- A coil spring presses a cart's drive wheel to the floor through a swinging arm. This part stands inside the spring and holds its upper end down to the frame.
- Datum: top of the frame's 6 mm steel base plate, which has a 12.4 mm hole for it.
- The arm's spring seat lies 60 to 70 mm up, with a 28 mm hole round this part. It rises 17 mm, drops 24 mm and shifts up to 2.5 mm sideways as it swings.
- Spring: 38 mm inside, from 67 to 142 mm up as fitted.
- A cap with a 20.5 mm bore closes the spring and comes down on this part's end; an M10 x 35 screw holds it through 10 mm of cap and washer.
- Pull: 332 N as fitted, and 2.3 kN if the laden cart rides a hump on its drive wheels.
- 200 a year.

This is a post in tension that must not touch the moving seat. A diameter of 20 mm leaves 4 mm all round in the 28 mm hole, against 2.5 mm of sideways shift, and fits the cap's bore with 0.5 mm of play.

Its length of 142 mm sets the spring's fitted length, because the cap is screwed down hard on its end. Nothing has to be adjusted.

The foot has a 12 mm spigot, 6 mm long, that drops into the plate's hole and places the post for welding. A chamfer leads it in. S235 bar welds well, and the load asks for no more: at the M10 thread 235 mm² remain, so 2.3 kN gives 10 MPa.

The thread is 28 mm deep for the 25 mm of screw that enters. Everything is round, so it is turned from bar.

CAD program (OpenSCAD, mm):

```openscad
// Spring guide.

$fn = 96;

PITCH = [[3, 0.5], [4, 0.7], [5, 0.8], [6, 1], [8, 1.25], [10, 1.5], [12, 1.75]];
BASE_Z = 34;
PLATE_T = 6;
HEAVY_T = 10;
FLOOR = BASE_Z + PLATE_T;
POST_SPIGOT_L = 6;
WHEEL_D = 200;
AXLE_Z = WHEEL_D / 2;
SPRING_L = 75;
SPRING_RECESS = 3;
SPRING_Z = AXLE_Z + HEAVY_T - SPRING_RECESS;
GUIDE_D = 20;
GUIDE_SPIGOT = 12;
GUIDE_L = SPRING_Z + SPRING_L - FLOOR;
GUIDE_THREAD_L = 28;
eps = 0.01;

// Revolves a profile of (radius, z) about z.
module turned(profile) {
    rotate_extrude() polygon(profile);
}

// A tapped hole down the z axis, with its core hole and the drill's point.
module blind_thread(d, top, depth) {
    pitch = lookup(d, PITCH);
    core = d - pitch;
    bottom = top - depth - 4 * pitch;
    turned([
        [0, top + eps],
        [0, bottom - 0.18 * core],
        [core / 2, bottom],
        [core / 2, top - depth],
        [d / 2, top - depth],
        [d / 2, top + eps]
    ]);
}

module post(d, spigot_d, length, thread_l) {
    r = d / 2;
    spigot = spigot_d / 2;
    difference() {
        turned([
            [0, -POST_SPIGOT_L],
            [spigot - 1, -POST_SPIGOT_L],
            [spigot, 1 - POST_SPIGOT_L],
            [spigot, 0],
            [r, 0],
            [r, length - 1],
            [r - 1, length],
            [0, length]
        ]);
        blind_thread(10, length, thread_l);
    }
}

post(GUIDE_D, GUIDE_SPIGOT, GUIDE_L, GUIDE_THREAD_L);
```
